A cover is needed for one push-in outlet of a 440 V block. It leads the wire in, guides a release button and keeps fingers off the contact.

Datum: the wire's axis, and z = 0 at the seat; x is positive away from the button.

- Outlets repeat every 13 mm.
- Contact: 8 mm wide, x = -15.2 to 4.9, 13 mm high. A wire may pull it forward with 100 N.
- Button: body 10.3 mm wide, x = -15 to -5.05, top at z = 31.8, but stepped down to z = 30.5 from x = -6.25 on; cap 8.7 mm wide, x = -13.1 to -6.2, top at z = 33. It moves 6 mm.
- Kerbs beside the contact reach y = ±5.3 and z = 6.8.
- Fixed walls: one with its face at x = -16.5 and an opening 3.6 mm wide; one from x = 6.2 to 7.4 with a window 4.8 mm wide. Both openings end at z = -7.5.
- Wires: 1.5 to 16 mm², with ferrules.
- Quantity: 630,000 a year.

At 630,000 a year, a moulded piece that snaps on without screws is the only sensible choice. PA6-GF30 V0 gives the legs strength and the walls tracking resistance.

The pitch governs the width: 12.9 mm outside, with a cell of 11.1 mm that clears kerbs and button and leaves side walls of 0.9 mm.

The funnel is 10 mm wide at the front and 6.4 mm at its throat, so a 16 mm² ferrule passes. Thin wires are led in but not centred: a 1.5 mm² ferrule, about 2 mm thick, can lie (6.4 - 2)/2 = 2.2 mm to the side of the axis, and still meets the 8 mm contact. The contact's top lies 0.1 mm under a ledge in the cell, so a pull on the wire goes into the housing and its two legs.

The legs are 1 mm thick and 12.8 mm wide, nearly the full width, so they also screen the live parts. Their barbs stand out 0.7 mm. Snapping in strains a leg by about 1.5 x 1 x 0.7/8² = 1.6%, once. The cell is open at the back for the core, and each barb has its own slide.

The part in CadQuery (millimetres):

```python
"""Phase housing. x and y are measured from the wire's axis, as in the brief; the seat, the brief's z = 0, is here at z = SEAM = 20."""

import cadquery as cq

WIDTH = 37
FRONT = 53
DRAFT = 0.6
RIB = 1.2
PLAY = 0.1
BAR_Z = (6, 18)
LINER_T = 0.8
DECK = BAR_Z[1] + LINER_T
SEAM = DECK + RIB
PITCH = 13
PHASE_X = 29.6
FUNNEL = [(FRONT, 5, -5.1, 3), (37, 4.85, -4.9, 4.5), (34, 3.2, -3.5, 3)]  # z, radius, flat side, its corners; takes a 16 mm2 ferrule of DIN 46228-4
CAP_X = (-13.1, -6.2)
CAP_W = 8.7
BUTTON_Z = (32.8, FRONT - RIB)
SHOULDER = 50.5
STROKE = 6
SPRING_ROOM, SPRING_ROOM_W, WIRE_ROOM_W, NECK_X = (-15.4, -4.75), 11.1, 8.8, -1.5
KERB_TOP = BUTTON_Z[0] - STROKE
CONTACT_X = (-15.2, 4.9)
CONTACT_T = 1.5
CONTACT_TOP = 33
HOOK_T, HOOK_TIP, BARB_W, BARB, BARB_LAND = 1, 9.7, 4, 0.7, 0.5
WINDOW_Z = (9, 12.5)
INSET = RIB + PLAY
INNER_BARB_W = 2.8


def about(middle, size):
    return middle - size / 2, middle + size / 2


def grown(span, by):
    return span[0] - by, span[1] + by


def prism(x, y, z, draft):
    """A block over three spans; its draft narrows it from the start of the z span to the end."""
    return (
        cq.Workplane("XY", origin=(sum(x) / 2, sum(y) / 2, z[0]))
        .rect(x[1] - x[0], y[1] - y[0])
        .extrude(z[1] - z[0], taper=draft)
    )


def hook(width, barb_width=BARB_W):
    """A leg that hangs from the seam, with its outer face at x = 0 and its barb toward -x."""
    catch = WINDOW_Z[1] - 2 * PLAY
    leg = (
        cq.Workplane("XZ")
        .polyline([(0, SEAM), (0, catch), (PLAY / 2, HOOK_TIP), (HOOK_T - PLAY, HOOK_TIP), (HOOK_T, SEAM)])
        .close()
        .extrude(width / 2, both=True)
    )
    barb = (
        cq.Workplane("XZ")
        .polyline([(PLAY, catch), (-BARB, catch), (-BARB, catch - BARB_LAND), (PLAY / 2, HOOK_TIP)])
        .close()
        .extrude(barb_width / 2, both=True)
    )
    return leg.union(barb)


def funnel():
    sections = []
    for z, radius, flat, corner in FUNNEL:
        section = (
            cq.Workplane("XY", origin=(0, 0, z))
            .moveTo(0, -radius)
            .threePointArc((radius, 0), (0, radius))
            .lineTo(flat + corner, radius)
            .tangentArcPoint((flat, radius - corner), relative=False)
            .lineTo(flat, corner - radius)
            .tangentArcPoint((flat + corner, -radius), relative=False)
            .close()
        )
        sections.append(section.val())
    return cq.Workplane(obj=cq.Solid.makeLoft(sections, True))


def cell():
    """The room behind a funnel for contact, spring and button"""
    room = prism(SPRING_ROOM, about(0, SPRING_ROOM_W), (SEAM, SHOULDER), DRAFT)
    for x, top in ((CONTACT_X[1] + 2 * PLAY, CONTACT_TOP + PLAY), (CONTACT_X[1] - CONTACT_T + PLAY, FUNNEL[-1][0]), (NECK_X, SHOULDER)):
        room = room.union(prism((CAP_X[1], x), about(0, WIRE_ROOM_W), (SEAM, top), DRAFT))
    return (
        room
        .union(prism(grown(CAP_X, 1.5 * PLAY), about(0, CAP_W + 4 * PLAY), (BUTTON_Z[1], FRONT), DRAFT))
        .union(prism((SPRING_ROOM[0], CAP_X[1] + 5 * PLAY), about(0, SPRING_ROOM_W), (SEAM, BUTTON_Z[1]), DRAFT))
        .union(prism((CAP_X[0] - RIB / 2, CAP_X[1]), about(0, CAP_W + RIB), (BUTTON_Z[1], FRONT), 30))  # leads the cap back in
    )


def kerb_room():
    return prism((CAP_X[1], CONTACT_X[1] + 2 * PLAY), about(0, SPRING_ROOM_W), (SEAM, KERB_TOP), DRAFT)


left, right, width = PITCH + PLAY - PHASE_X, WIDTH - PHASE_X, PITCH - PLAY
housing = (
    prism((left, right), about(0, width), (SEAM, FRONT), DRAFT)
    .cut(cell())
    .cut(kerb_room())
    .cut(funnel())
    .union(hook(width - PLAY, INNER_BARB_W).translate((left, 0, 0)))  # the legs are nearly as wide as the housing, and also screen the live parts
    .union(hook(width - PLAY).rotate((0, 0, 0), (0, 0, 1), 180).translate((right - INSET, 0, 0)))
)

result = housing
```
